Design the end cover for the tilt drive of a drone's camera mount. It protects a circuit board and a turning magnet from dust and knocks. Datum: the drive's end face, 48 mm across.

- A spigot, 37.96 in diameter and 1.5 high, stands on that face to centre the cover.
- Three M2 screws on a 43 mm circle pass through cover and end face into the drive.
- The board is 37 across. With its screw heads it reaches 5 high.
- The magnet on the axis turns with the output and reaches 6 high. It sits on the end of a tube of 5 mm bore, which is open through the output shaft to the outside.
- One 2 mm lead with a small plug enters from the side, midway between two screws. A bought split rubber bush for a 7 mm hole, 2.8 in bore, is to seal it. The plug must pass that hole before the bush goes in.
- The cover must come off to reach the board.
- Outdoors in dry, dusty air. 60 a year.

A closed round cup fits the job, and at 60 a year it is quickest turned from 6061-T6 bar.

The inside is 38 mm across, so it slips over the spigot and clears the 37 mm board. It is 8 mm deep, which leaves 2 mm above the turning magnet. The end wall is 1.5 mm thick, giving a height of 9.5 mm in all.

The outside matches the drive's 48 mm, so the side wall is 5 mm thick. That is more than protection needs, but it lets the three M2 screws run down inside the wall, in 2.4 mm holes with 1.3 mm of metal on either side. The screws need no ears, and the same three hold cover and end face together.

A 7 mm hole goes through the side wall, centred 4.5 mm above the joint and opposite one of the screws, so it falls midway between the other two. It takes first the plug, then the split bush. Small chamfers finish the edges.

The cover alone does not keep dust out. The tube through the magnet lets outside air in under it, so a headless rubber plug for a 5 mm bore is pressed into the tube, flush with the magnet, before the cover goes on. The bush's 2.8 mm bore is also 0.8 mm wider than the lead, so self-fusing silicone tape is wound round the lead, where the bush will sit, until it is 3 mm thick. The bush then grips it with 0.2 mm of squeeze.

The model, in FreeCAD:

```python
"""Drive cap. The drive's end face, on which it sits, is at z = 39.5; z runs outward."""

import math
import FreeCAD as App
import Part
from FreeCAD import Vector

CLEAR = {2: 2.4, 2.5: 2.9, 3: 3.4, 4: 4.5}
WEST = Vector(-1, 0, 0)


def polar(r, angle):
    return r * math.cos(math.radians(angle)), r * math.sin(math.radians(angle))


def ring_of(d, count, first=0):
    return [polar(d / 2, first + k * 360 / count) for k in range(count)]


CAN_D = 48
END_PLATE_TOP = 39.5
DRIVE_H = 49
FRAMELESS_D = 38
CAP_HOLES = ring_of(43, 3)
CAP_PORT_Z = DRIVE_H - 5
CAP_PORT_D = 7


def cap_profile(bore, chamfer=0.3):
    return [
        (FRAMELESS_D / 2, END_PLATE_TOP + chamfer),
        (FRAMELESS_D / 2 + chamfer, END_PLATE_TOP),
        (CAN_D / 2 - chamfer, END_PLATE_TOP),
        (CAN_D / 2, END_PLATE_TOP + chamfer),
        (CAN_D / 2, DRIVE_H - chamfer),
        (CAN_D / 2 - chamfer, DRIVE_H),
        (bore / 2, DRIVE_H),
        (bore / 2, DRIVE_H - 1.5),
        (FRAMELESS_D / 2, DRIVE_H - 1.5),
    ]


def turn(profile):
    """Revolves (radius, z) corners about Z."""
    points = [Vector(r, 0, z) for r, z in profile]
    face = Part.Face(Part.makePolygon(points + points[:1]))
    return face.revolve(Vector(0, 0, 0), Vector(0, 0, 1), 360)


bore = 0

cap = turn(cap_profile(bore))
cap = cap.cut([
    Part.makeCylinder(CLEAR[2] / 2, DRIVE_H - END_PLATE_TOP, Vector(x, y, END_PLATE_TOP))
    for x, y in CAP_HOLES
])
cap = cap.cut(Part.makeCylinder(CAP_PORT_D / 2, 8, Vector(-CAN_D / 2 + 8, 0, CAP_PORT_Z), WEST))

result = cap
Part.show(result)
```
